Noise from a generator set's alternator has to be absorbed on the inside of a flat steel door, in a recess 625 mm wide, 1,082 mm high and 30 mm deep whose rim closes on a seal. With the datum in the recess's middle and x toward the latch, the absorber must clear latch rivets at x = 194.5 and 278.5, z = ±52; hinge rivets out to x = −253 at z = ±433; a stiffener 535 × 50 mm centred at z = 100; an air baffle 434 mm wide and 257 mm high, centred at x = −55 with its foot at z = −237; and an earthing stud at x = −247.5, z = 164, whose lead leaves downward from a lug 27 mm above the door's inner face. It lives in moving, slightly damp air, and 300 are needed a year.

The task is to cover as much of the door as its fittings allow. Self-adhesive acoustic foam, cut flat, needs no fixings and no holes in the door.

It is 25 mm thick, so 5 mm of the recess stays free and the foam can't hold the rim off its seal. The outline, 617 × 1,074 mm, leaves 4 mm to the rim on every side, which makes it easy to lay in.

All cut-outs are plain rectangles. The one for the baffle is 442 mm wide, 4 mm clear on each side, and the stiffener's has 2 mm. Latch, hinges and earthing stud get notches open to the edge; the stud's lead needs no way through the foam, as its lug sits 2 mm above it.

The notch for the latch runs into the baffle's window. On the hinge side a strip 32.5 mm wide beside that window, and one 19 mm high above the stiffener, still join the upper and lower parts, so the lining is handled and stuck on as one piece.

CAD program (build123d, mm):

```python
"""Alternator door lining."""

import math
from itertools import pairwise
from build123d import *

def both(half, middle=0):
    return middle - half, middle + half


def grid(us, vs):
    return [(u, v) for u in us for v in vs]


LENGTH = 3600
DECK = 420  # top of the skid
SEAMS = (0, 343, 978, 1562, 1720, 2463, LENGTH)
CORNER_W, SHORT_BAY, MIDDLE_W, POST_W, LONG_BAY, FAR_W = (b - a for a, b in pairwise(SEAMS))
_, SHORT_BAY_X, MIDDLE_X, POST_X, LONG_BAY_X, _ = ((a + b) / 2 for a, b in pairwise(SEAMS))
LINING, LINING_GAP, LINING_NOTCH = 25, 6, 90
DOOR_GAP = 3
SHORT_OPENING = (DECK, 1512)
MESH_PITCH = 30
DOOR_GRILLE, DOOR_GRILLE_Z, DOOR_GRILLE_SHIFT = (14, 6), 824, 55
DOOR_BAFFLE = (434, 230, 25)
HINGE_IN = 110
LATCH_IN = 77
WINDOW = (316, 226)
WINDOW_Z = 1285
GLASS_LAP = 12
STIFFENER, STIFFENER_UP = (50, 26), 100
DOOR_STUD_IN = 70
DOOR_STUD_Z = 1130
CABINET_X = 640
CONTROLLER_Z = 1326
SELECTOR_AT = (-160, -45)
WAY = {"x": (1, 0, 0), "y": (0, 1, 0), "z": (0, 0, 1), "-x": (-1, 0, 0), "-y": (0, -1, 0), "-z": (0, 0, -1)}


def circles(d, *centres, bore=0):
    with BuildSketch() as face:
        with Locations(*(centres or [(0, 0)])):
            Circle(d / 2)
            if bore:
                Circle(bore / 2, mode=Mode.SUBTRACT)
    return face.sketch


def rectangles(wide, high, *centres, r=0):
    with BuildSketch() as face:
        with Locations(*(centres or [(0, 0)])):
            if r:
                RectangleRounded(wide, high, r)
            else:
                Rectangle(wide, high)
    return face.sketch


def prism(axis, span, sketch, mode=Mode.ADD):
    """Extrudes a sketch along an axis, between two coordinates."""
    start, end = sorted(span)
    plane = {"x": Plane.YZ.offset(start), "y": Plane.XZ.offset(-start), "z": Plane.XY.offset(start)}[axis]
    extrude(plane * sketch, amount=end - start, dir=WAY[axis], mode=mode)


def cut(axis, span, sketch):
    prism(axis, span, sketch, Mode.SUBTRACT)


def block(xs, ys, zs, mode=Mode.ADD):
    with Locations(tuple(sum(span) / 2 for span in (xs, ys, zs))):
        Box(*(abs(b - a) for a, b in (xs, ys, zs)), mode=mode)


def grille_foot(size, z):
    """The height at which the baffle behind a grille starts."""
    return z - size[1] * MESH_PITCH / 2 - 5


def baffle_height(size):
    return size[1] / math.cos(math.radians(size[2]))


def lining(xs, zs, bolts=(), windows=()):
    """Sound-absorbing foam with cut-outs for fittings, and round notches for bolts where there are any"""
    with BuildPart() as part:
        block(xs, both(LINING / 2), zs)
        if bolts:
            cut("y", both(LINING / 2), circles(LINING_NOTCH, *bolts))
        for window in windows:
            cut("y", both(LINING / 2), window)
    return part.part


def baffle_window(size, u, foot):
    high = baffle_height(size) + 16
    return rectangles(size[0] + 8, high, (u, foot - 4 + high / 2))


def door_size(bay, opening):
    return bay - 2 * DOOR_GAP, opening[1] - opening[0] - 2 * DOOR_GAP


def hinge_heights(opening):
    return both((opening[1] - opening[0]) / 2 - DOOR_GAP - HINGE_IN)


def door_stud_at(bay, opening, hand):
    return hand * (DOOR_STUD_IN - bay / 2), DOOR_STUD_Z - sum(opening) / 2


def door_grille_at(opening, hand):
    return -hand * DOOR_GRILLE_SHIFT, DOOR_GRILLE_Z - sum(opening) / 2


bay = SHORT_BAY
opening = SHORT_OPENING
window = False

wide, high = door_size(bay, opening)
u, v = door_grille_at(opening, 1)
windows = [rectangles(160, 130, (bay / 2 - LATCH_IN, 0)), rectangles(150, 44, *grid([-wide / 2], hinge_heights(opening))),
           rectangles(2 * DOOR_STUD_IN, 36, (-wide / 2 + 30, door_stud_at(bay, opening, 1)[1]))]
if window:  # only on a door with a window, which this one lacks
    windows += [rectangles(WINDOW[0] + 2 * GLASS_LAP + 2, WINDOW[1] + 2 * GLASS_LAP + 2, (0, WINDOW_Z - sum(opening) / 2)),
                rectangles(60, 150, (CABINET_X + SELECTOR_AT[0] - SHORT_BAY_X, CONTROLLER_Z - sum(opening) / 2))]
else:
    windows += [baffle_window(DOOR_BAFFLE, u, grille_foot(DOOR_GRILLE, v)), rectangles(SHORT_BAY - 96, STIFFENER[0] + 4, (0, STIFFENER_UP))]

result = lining(both(wide / 2 - LINING_GAP), both(high / 2 - LINING_GAP), windows=windows)
```
